The rear half of a toy drone's spine needs a glossy cover that lets 2.4 GHz radio through and bears a 30 N thumb at its top. Take heights from the floor and x, y from the drone's middle. Two upright walls, about 8 to 9 mm either side of the middle, carry it; their tops peak at 32.15 at x 16, and fall on radii of 75.65 toward the front and 27.65 toward the tail, where they meet a deck at 26. At x 0 a fixed band offers a lip with its underside at 31.74, sloping down forward by 8°. From below, a 1.4 mm tapping screw stands 3.3 mm out of a circuit board, whose top is at 19.6, at (28.4, 0). An antenna wire runs under the cover at height 30.1. The yearly number is 200,000.

Radio rules out metal, and a polished moulding in ABS gives the gloss. The outer line follows the walls in two arcs, of 78 and 30 mm radius, that meet at x 16. The shell is 1.05 thick, with skirts that flare from 19 to 21.2 mm wide over 2.6 mm. The flare hides the joint and lets the part leave its mould.

The thumb's load goes down through three rests on each side, 7 mm apart, that stand on the walls. Between their inner edges the shell spans 13.8 mm. If 20 mm of its length shares the load, 30 x 14 / 4 = 105 N mm acts on 3.7 mm³, or 28 MPa, below the yield of ABS at about 40.

A sloped tongue, 8 wide and 1.7 long, tucks under the band, so a single screw is enough. Its 3 mm boss runs down to the board and has a 0.4 fillet at its root.

The model, in CadQuery:

```python
"""Arched canopy."""

import math
import cadquery as cq

DRAFT = 0.6
ABS_WALL = 1
ROOT_R = 0.4  # at the root of the screw's boss
DECK_Z, DECK_TOP = 24.7, 26  # underside and top of the deck
TUB_HALF = 13
SPINE_HALF = 9.3
BAND = [(-7.2, 32.3, 1.1), (-0.1, 32.9, 0.6)]  # x, height at the edge, crown
FLAT = [(-7.3, 32.2), (-41.1, 24.1), (-42.7, 21.9), (-42.8, 20.3)]  # outer line of the flat canopy in front of the band, as (x, z)
FLAT_SLOPE = (FLAT[0][1] - FLAT[1][1]) / (FLAT[0][0] - FLAT[1][0])
ARCH_X0, ARCH_TOP_X, ARCH_TOP_Z, ARCH_X1 = 0, 16, 34.5, 36.8
ARCH_RADII, ARCH_FOOT = (78, 30), DECK_TOP + 0.05
ARCH_HALF, ARCH_CROWN, SKIRT_HALF, SKIRT_H = 9.5, 0.5, 10.6, 2.6
ARCH_T, REST_PITCH = 1.05, 7  # three rests a side stand on the spine's walls
TONGUE_HALF, TONGUE_L = 4, 1.7  # each canopy tucks a tongue under the band
BOARD_Z, BOARD_T = 18.8, 0.8
BOARD_TOP = BOARD_Z + BOARD_T
PILOT_D = 1.1
BOSS_D = 3
TAIL_TOWER = (28.4, 0, BOARD_Z)


def tan(degrees):
    return math.tan(math.radians(degrees))


def turned(points):
    """A round body about z from its (radius, z) profile."""
    return cq.Workplane("XZ").polyline(points).close().revolve(360, (0, 0, 0), (0, 1, 0))


def across(points, half):
    """A body of one (x, z) profile, so wide to each side."""
    return cq.Workplane("XZ").polyline(points).close().extrude(half, both=True)


def pin(d, root, tip, angle=DRAFT):
    """A boss, or the core pin of a hole: d across at its tip, and thicker toward its root."""
    return turned([(0, root), (d / 2 + abs(tip - root) * tan(angle), root), (d / 2, tip), (0, tip)])


def pilot_hole(mouth, way, depth, d=PILOT_D):
    """Blind hole for a tapping screw, with a lead-in; way is 1 if it runs up from its mouth."""
    r = d / 2 + 0.02
    return turned([(0, mouth), (r + 0.25, mouth), (r, mouth + way * 0.3), (r - depth * tan(DRAFT), mouth + way * depth), (0, mouth + way * depth)])


FLAT_DROP = ABS_WALL * math.hypot(1, FLAT_SLOPE)  # the flat canopy's thickness, taken upright


def flat_top(x):
    return FLAT[0][1] + FLAT_SLOPE * (x - FLAT[0][0])


def flat_under(x):
    return flat_top(x) - FLAT_DROP


def arch_height(x, depth):
    """Height of the line that runs so deep under the arched canopy's edge."""
    r = ARCH_RADII[x > ARCH_TOP_X]
    return ARCH_TOP_Z - r + math.sqrt((r - depth) ** 2 - (x - ARCH_TOP_X) ** 2)


def under_arch(depth, half, x0=ARCH_X0, base=DECK_Z - 2):
    """All that lies under that line, from x0 to the tail."""
    end = ARCH_TOP_X + math.sqrt((ARCH_RADII[1] - depth) ** 2 - (base - ARCH_TOP_Z + ARCH_RADII[1]) ** 2)
    rise_x, fall_x = (x0 + ARCH_TOP_X) / 2, (ARCH_TOP_X + end) / 2
    return (
        cq.Workplane("XZ")
        .moveTo(x0, arch_height(x0, depth))
        .threePointArc((rise_x, arch_height(rise_x, depth)), (ARCH_TOP_X, ARCH_TOP_Z - depth))
        .threePointArc((fall_x, arch_height(fall_x, depth)), (end, base))
        .lineTo(x0, base)
        .close()
        .extrude(half, both=True)
    )


SPINE_DROP = 2.35  # the spine's walls end this far under the arched canopy's edge
BAND_LIPS = [flat_under(BAND[0][0]) - 0.05, arch_height(ARCH_X0, 0) - ABS_WALL - 0.1]  # undersides of the band's two lips
BAND_SLOPE = (BAND_LIPS[1] - BAND_LIPS[0]) / (BAND[1][0] - BAND[0][0] - 3)
TONGUE_TOPS = [z - 0.05 for z in BAND_LIPS]


def arch_body(inset=0.0, below=0.0):
    """The arched canopy as a solid down to its skirts' edge, or so far below it; with an inset, the room under it."""
    flare = (SKIRT_HALF - ARCH_HALF) / SKIRT_H
    half, low = ARCH_HALF - inset * (math.hypot(1, flare) - flare), -SKIRT_H - below
    foot = half - (low + inset) * flare
    section = (
        cq.Sketch()
        .arc((-half, -inset), (0, ARCH_CROWN - inset), (half, -inset))
        .segment((foot, low))
        .segment((-foot, low))
        .close()
        .assemble()
    )
    if not inset:
        section = section.vertices(">Y").fillet(0.5).reset()
    front, back = [
        cq.Workplane("YZ", origin=(ARCH_TOP_X, 0, ARCH_TOP_Z))
        .placeSketch(section)
        .revolve(angle, (0, -r, 0), (way, -r, 0))
        for r, way, angle in zip(ARCH_RADII, (-1, 1), (16, 55))
    ]
    return front.union(back)


lip = TONGUE_TOPS[1]
canopy = (
    arch_body()
    .cut(arch_body(ARCH_T, 1))
    .intersect(
        cq.Workplane("XY", origin=(ARCH_X0, 0, ARCH_FOOT))
        .box(ARCH_X1 - ARCH_X0, 2 * TUB_HALF, ARCH_TOP_Z + 2 - ARCH_FOOT, centered=(False, True, False))
    )
)

# tongue, rests on the spine's walls and screw boss
tip, slope = ARCH_X0 - TONGUE_L, BAND_SLOPE
tongue = across([(ARCH_X0, lip + 1), (ARCH_X0, lip), (tip, lip - TONGUE_L * slope), (tip, lip - TONGUE_L * slope - ABS_WALL),
                 (ARCH_X0 + ABS_WALL, lip - ABS_WALL + 0.1), (ARCH_X0 + ABS_WALL + 0.1, lip + 1.2)], TONGUE_HALF)
rests = (
    cq.Workplane("YX", origin=(ARCH_TOP_X, 0, ARCH_TOP_Z))
    .rarray(2 * SPINE_HALF - 2.5, REST_PITCH, 2, 3)
    .rect(2 * 1.15, 2 * 0.6)
    .extrude(ARCH_TOP_Z - DECK_TOP, taper=DRAFT)
    .intersect(under_arch(0.4, TUB_HALF))
    .cut(under_arch(SPINE_DROP, TUB_HALF))
)
x, y, _ = TAIL_TOWER
boss = (
    pin(BOSS_D, ARCH_TOP_Z, BOARD_TOP)
    .translate((x, y, 0))
    .intersect(under_arch(0.1, TUB_HALF, base=BOARD_Z))
)
canopy = canopy.union(tongue).union(rests).union(boss)
canopy = canopy.edges(
    cq.selectors.BoxSelector((x - BOSS_D, y - BOSS_D, DECK_TOP), (x + BOSS_D, y + BOSS_D, ARCH_TOP_Z), boundingbox=True)
).fillet(ROOT_R)
canopy = canopy.cut(pilot_hole(BOARD_TOP, 1, arch_height(x, ARCH_T) - BOARD_TOP).translate((x, y, 0)))

result = canopy
```
